- A charging and supply board in a wrist pod. It also holds the socket, switch and lamp that the wearer uses.
- Datum: middle of the pod; x along the arm.
- Pod interior 35.5 x 21.5, corner radius 5.75. At +x its wall is opened 11.6 wide, out to x = 18.8.
- Pegs of 2.4 mm at (-14.8, -0.5) and (9, ±7.5).
- USB-C socket facing +x: four shell legs, 0.8 x 0.28, at x = 13.3 and 17.1, y = ±4.32. A cable is pushed in and pulled out daily.
- Slide switch at y = -7.8: legs at x = -2, 0 and 2, wider ones at ±4.1.
- Lamp: two 0.5 mm leads at 2.54 pitch, centred at (-10.5, -5.2).
- A cable stop 8.5 wide at x = 0 reaches in to y = 8.1.
- Sweat; 100 a year.

The charging socket shapes this board. Its front legs stand at x = 17.1, and a plain 35 mm board ends at 17.5, so their slots would break out of the edge. I add a tongue 11 wide that runs to 18.5, into the opening in the pod's wall. It leaves 0.8 of board ahead of the slots.

The rest is 35 x 21, a quarter of a millimetre inside the pod, with 5.5 corners. It is FR4, 1.0 thick, routed and drilled by the usual board process. The shell's legs go through 1.2 x 0.6 slots and are soldered there, so the cable's push and pull go into the board and from it to the pegs, in 2.7 holes.

A bay in the +y edge, 9.1 wide and in to y = 7.8, clears the cable stop by 0.3. The switch has 0.9 holes for its contacts and 1.5 for its two frame legs. The lamp's leads have 0.9.

CAD program (CadQuery, mm):

```python
"""Power board."""

import math
import cadquery as cq

POD_WIDE = 26
SIDE_ROUND = 8
WALL = 1.3
LIP = 0.8
PLAY = 0.15
RIM = WALL + PLAY + LIP
SIDE = POD_WIDE / 2
GROMMET_WIDE = 8.5
GROMMET_LONG = 2.5
GROMMET_ROOM = 0.3
BOARD_WIDE = 21
BOARD_INSET = (POD_WIDE - BOARD_WIDE) / 2
PEG_D = 2.4
PEG_PLAY = 0.3
POWER_BOARD = 1.0
POWER_LONG = 35
POWER_POSTS = [(-14.8, -0.5), (9, -7.5), (9, 7.5)]
TONGUE_X = 18.5
TONGUE_WIDE = 11
USB_X = 16.3
USB_LEGS = [(USB_X + x, y) for x in (-3, 0.8) for y in (-4.32, 4.32)]
SWITCH_AT = (0, -7.8)
SWITCH_LEGS = [(-4.1, 1.5), (-2, 0.9), (0, 0.9), (2, 0.9), (4.1, 1.5)]
LAMP_AT = (-10.5, -5.2)
LAMP_PITCH = 2.54
GROMMET_Y = SIDE - RIM - PLAY - GROMMET_LONG  # the inner end of the cable stop


def bay(x, y, wide):
    """A bay in a board's long edge, for something so wide that reaches in to y."""
    return (
        cq.Workplane("XY")
        .center(x, math.copysign(SIDE, y))
        .rect(wide + 2 * GROMMET_ROOM, 2 * (SIDE - abs(y) + GROMMET_ROOM))
        .extrude(POWER_BOARD)
        .edges("|Z")
        .fillet(0.6)
    )


tongue = cq.Workplane("XY").box(
    TONGUE_X, TONGUE_WIDE, POWER_BOARD, centered=(False, True, False)
)

part = (
    cq.Workplane("XY")
    .box(POWER_LONG, BOARD_WIDE, POWER_BOARD, centered=(True, True, False))
    .edges("|Z")
    .fillet(SIDE_ROUND - BOARD_INSET)
    .union(tongue)
)
part = (
    part.edges("|Z")
    .filter(
        lambda e: e.Center().x > POWER_LONG / 2 - 1
        and abs(abs(e.Center().y) - TONGUE_WIDE / 2) < 0.01
    )
    .fillet(0.5)
    .cut(bay(0, GROMMET_Y, GROMMET_WIDE))
)

part = (
    part.faces(">Z")
    .workplane(origin=(0, 0, 0))
    .pushPoints(POWER_POSTS)
    .hole(PEG_D + PEG_PLAY)
    .pushPoints(USB_LEGS)
    .slot2D(1.2, 0.6)
    .cutThruAll()
)
for x, d in SWITCH_LEGS:
    part = part.pushPoints([(SWITCH_AT[0] + x, SWITCH_AT[1])]).hole(d)
part = part.pushPoints(
    [(LAMP_AT[0] + x, LAMP_AT[1]) for x in (-LAMP_PITCH / 2, LAMP_PITCH / 2)]
).hole(0.9)

result = part
```
